Four screws hold a small motor together, pulling a front cap, a steel stack and a rear cap tight with about 700 N each; at four a motor, 2,000,000 are used a year. From the motor's rear face, the screw's seat is at 2.5 mm, in a counterbore 6.4 mm across at its mouth and 6.1 mm at its floor; clearance holes of 3.4 mm follow, and an M3 thread in cast aluminium runs from 32 to 40 mm. The customer's own M3 screws enter that thread from the far end by up to 4.5 mm and must not meet this one, and nothing may stand out of the rear face.

The far end decides the length. A stock 30 mm screw would reach 32.5 mm and catch half a millimetre of thread; a 35 mm one would end 2.5 mm from the far face, in the way of the customer's screw. So I have a length of its own made, 32.5 mm. It engages 3 mm and leaves 5 mm free.

At 0.45 N m an M3 pulls about 0.45 / (0.2 × 0.003) = 750 N. That is 149 MPa on the thread's 5.03 mm², well within cold-headed C10C. In the aluminium it shears roughly π × 3 × 3 / 2 = 14 mm², at 53 MPa.

The pan head is 5.6 mm across and 2.4 mm high, so it ends 0.1 mm under the rear face. It has a size 1 cross recess, 1.4 mm deep. At two million a year it is headed from wire in two blows and thread-rolled, with 1 mm of plain shank under the head, then zinc-plated.

The model, in build123d:

```python
"""Tie screw. The head's seat is z = 0, 2.5 inside the motor's rear face; the head rises to +z, toward that face, and the thread runs to -z.
A pan head as ISO 7045, in a length of its own: on the shortest stack it still leaves 4.5 of the front cap's thread to the mounting screw."""

import math
from build123d import *

SCREW_D = 3
SCREW_L, SHANK_D, SHANK_L = 32.5, 2.7, 1  # the plain shank lies under the head
HEAD_D, HEAD_H, HEAD_R = 5.6, 2.4, 1.2
CROSS_D, CROSS_W, CROSS_DEPTH = 3.2, 0.7, 1.4


def turned(point, degrees):
    """A point (x, y), turned about the axis."""
    c, s = math.cos(math.radians(degrees)), math.sin(math.radians(degrees))
    return (point[0] * c - point[1] * s, point[0] * s + point[1] * c)


def cross_outline():
    """The recess for a size 1 cross-head driver; its wings have a flat floor."""
    arm = [(CROSS_D / 2, -CROSS_W / 2), (CROSS_D / 2, CROSS_W / 2), (CROSS_W, CROSS_W / 2), (CROSS_W / 2, CROSS_W)]
    return [turned(point, 90 * k) for k in range(4) for point in arm]


with BuildPart() as screw:
    with BuildSketch(Plane.XZ) as profile:
        Polygon((0, -SCREW_L), (SHANK_D / 2, -SCREW_L), (SCREW_D / 2, (SCREW_D - SHANK_D) / 2 - SCREW_L), (SCREW_D / 2, -SHANK_L), (SHANK_D / 2, -SHANK_L), (SHANK_D / 2, 0),
                (HEAD_D / 2, 0), (HEAD_D / 2, HEAD_H), (0, HEAD_H), align=None)
        fillet(profile.vertices().group_by(Axis.Y)[-1].sort_by(Axis.X)[-1], HEAD_R)
    revolve(axis=Axis.Z)
    with BuildSketch(Plane.XY.offset(HEAD_H)):
        Polygon(*cross_outline(), align=None)
    extrude(amount=-CROSS_DEPTH, mode=Mode.SUBTRACT)

result = screw.part
```
